A miniature guide rail, 12 mm wide and 1,720 mm long, has to stand 40 mm above the face of an aluminium tower. The piece between them is to be designed, 240 a year. The rail runs over a slot for 8 mm slot nuts whose centre is 15 mm from the tower's long edge. It has M3 screw holes every 25 mm, the first 10 mm from its end; every second one is enough. On the side away from that edge a ball nut's housing passes 10 mm from the rail's centre line. The guide block's underside runs 3 mm above the rail's seat. The carriage weighs 1 kg, and a cutting wire pulls it off the tower with up to 18 N.

A solid bar 40 mm high would be heavy for 18 N, and the rail needs a straight edge to lie against over 1.7 m. A hollow extrusion of its own in 6063-T6 gives both, with side walls of 1.5 mm.

The side toward the nut stands upright, 7 mm from the centre line, which leaves 3 mm to the housing. The other wall spreads to the tower's edge, where a lip hooks 4 mm round it and sets the riser parallel. A shoulder 2 mm high locates the rail and stays 1 mm under the guide block.

Below the seat a rib thickens the metal to 5 mm for the M3 threads, one every 50 mm. Twelve M4 screws hold the riser down. They drop through 8.5 mm holes in the seat, placed between the rail's screws, and clamp the 2.2 mm floor.

CAD program (CadQuery, mm):

```python
"""Y riser. Lifts the rail so that the carriage plate clears the ball nut."""

import cadquery as cq

CELL = 30
CLEAR = {3: 3.4, 4: 4.5, 5: 5.5, 6: 6.6, 8: 9}  # clearance holes
DECK_H = 53  # underside of a carriage plate
RAIL_WIDTH, RAIL_PITCH, RAIL_END, RAIL_SCREW, RAIL_EVERY = 12, 25, 5, 3, 2
GUIDE_HEIGHT = 13
RISER_H, RISER_WALL, RISER_FLOOR, RISER_RIB, RISER_EDGE = DECK_H - GUIDE_HEIGHT, 1.5, 2.2, (6, 5), 2  # the Y rail's riser
RISER_PITCH, RISER_ACCESS = 150, 8.5  # its screws, and the holes that let them in
Y_RAIL_L = 1720


def rail_holes(length, every=1):
    """Places along a rail, from its middle."""
    spans = int((length - 2 * RAIL_END) // RAIL_PITCH)
    return [(k - spans / 2) * RAIL_PITCH for k in range(0, spans + 1, every)]


def riser_section():
    """Upright toward the screw, and spread on the outer side, where a lip hooks round the tower's edge. The miniature rail 12 lies against a shoulder."""
    datum, edge, (rib, deep), under = RAIL_WIDTH / 2, CELL / 2, RISER_RIB, RISER_H - RISER_FLOOR
    inside, top = -datum - 1, datum + RISER_EDGE
    return (
        cq.Workplane("YZ", origin=(-Y_RAIL_L / 2, 0, 0))
        .polyline([(inside, 0), (edge, 0), (edge, -2 * RISER_EDGE), (edge + RISER_WALL, -2 * RISER_EDGE), (edge + RISER_WALL, RISER_FLOOR), (top, under),
                   (top, RISER_H + RISER_EDGE), (datum, RISER_H + RISER_EDGE), (datum, RISER_H), (inside, RISER_H)])
        .close()
        .polyline([(inside + RISER_WALL, RISER_FLOOR), (edge - 0.1, RISER_FLOOR), (top - RISER_WALL - 0.1, under), (rib / 2 + 0.5, under), (rib / 2, RISER_H - deep),
                   (-rib / 2, RISER_H - deep), (-rib / 2 - 0.5, under), (inside + RISER_WALL, under)])
        .close()
    )


RISER_SCREWS = [s * x for s in (-1, 1) for x in range(RISER_PITCH // 2, Y_RAIL_L // 2, RISER_PITCH)]  # under holes of the rail that have no screw

result = (
    riser_section()
    .extrude(Y_RAIL_L)
    .copyWorkplane(cq.Workplane("XY", origin=(0, 0, RISER_H)))
    .pushPoints([(x, 0) for x in rail_holes(Y_RAIL_L, RAIL_EVERY)])
    .hole(RAIL_SCREW, RISER_RIB[1] + 1)
    .copyWorkplane(cq.Workplane("XY", origin=(0, 0, RISER_H)))
    .pushPoints([(x, 0) for x in RISER_SCREWS])
    .cboreHole(CLEAR[4], RISER_ACCESS, RISER_RIB[1] + 1, RISER_H)
)
```
